Under the turning dial of an assembly machine, something fixed must take the press force, so that the dial's bearing does not. That is this part's job.

- It stands in a 20 mm thick steel plate, in a through thread M16 x 1.5 on the press axis. The plate's top is the datum.
- Above it stops a hardened spigot, whose flat foot is a ring from 6 to 13 mm across, 25.5 mm over the datum.
- Eight such spigots pass over it in turn. They must not touch it in passing, but must rest on it once the press has pushed them down about 0.1 mm.
- The height must be set on the finished machine, by hand, and then stay put.
- Load: 10 kN straight down, about 16 times a minute.
- Quantity: five a year.

A gap of 0.1 mm cannot be left to the tolerances of a welded frame, so the anvil is a screw. One turn lifts it 1.5 mm, and 0.1 mm is 24 degrees.

It is turned from C45. The M16 x 1.5 thread fills 19 mm of the plate and stands 9 mm above it, which leaves room for an 8 mm lock nut. A 4.5 mm cross hole through the head takes a tommy bar, to keep the anvil from turning while the nut is tightened. The nut still draws it up by the play in the plate's thread, 0.02 to 0.2 mm in the usual 6H/6g fit, which can close the gap. So the 0.1 mm is measured with the nut tight, and set again lower or higher until it is right.

The head is 24 mm across. Its flat face is 22 mm, well beyond the 13 mm foot, and it is hardened and ground because every nest's foot lands there. It is drawn at 25.4 mm, the set height.

The weakest section is the 13.6 mm relief under the head: 10,000 N / 145 mm² = 69 MPa.

The part in build123d (millimetres):

```python
"""Anvil. It is screwed up to 0.1 under the nests' spigots and locked, so that the press's load passes the indexer by."""

from build123d import *

LEAD_IN = 0.5
DIAL_Z = 1136
NEST_PROUD = 0.5
JAW_Z = 1090
JAW_T = 20
ANVIL_THREAD = 16
X = Vector(1, 0, 0)
Z = Vector(0, 0, 1)
DOWN = (Align.CENTER, Align.CENTER, Align.MAX)


def seat(at, way=Z):
    """A place on a face, with z along its outward normal."""
    way = Vector(way)
    return Location(Plane(Vector(at), x_dir=X if abs(way.X) < 1e-9 else way.cross(Z).normalized(), z_dir=way))


def holes(d, depth, points, way=Z):
    with Locations(*[seat(p, way) for p in points]):
        Cylinder(d / 2, depth, align=DOWN, mode=Mode.SUBTRACT)


def outline(points, r=0, plane=Plane.XY):
    with BuildSketch(plane) as shape:
        Polygon(*points, align=None)
        if r:
            fillet(shape.vertices(), r)
    return shape.sketch


def turned(points, edge=LEAD_IN):
    """The half section of a round piece, as (radius, z) anticlockwise, with its square outer corners chamfered."""
    corners = []
    for before, here, after in zip([points[-1], *points], points, [*points[1:], points[0]]):
        a, b = Vector(here) - Vector(before), Vector(after) - Vector(here)
        if edge and here[0] and min(a.length, b.length) > 1.4 * edge and a.normalized().cross(b.normalized()).Z > 0.99:
            corners += [tuple(Vector(here) + way.normalized() * edge)[:2] for way in (-a, b)]
        else:
            corners.append(here)
    return outline(corners, plane=Plane.XZ)


def stepped(start, *steps, bore=0, edge=LEAD_IN):
    """The half section of a shaft: each step is a diameter and the z at which it ends."""
    points, z = [(bore / 2, start)], start
    for d, end in steps:
        points += [(d / 2, z), (d / 2, end)]
        z = end
    return turned([*points, (bore / 2, z)], edge)


with BuildPart() as anvil:
    revolve(stepped(-JAW_T + 1, (ANVIL_THREAD, 9), (ANVIL_THREAD - 2.4, 12), (24, DIAL_Z - NEST_PROUD - JAW_Z - JAW_T - 0.1), edge=1))
    holes(4.5, 24, [(12, 0, 17)], X)  # for a tommy bar

result = anvil.part
```
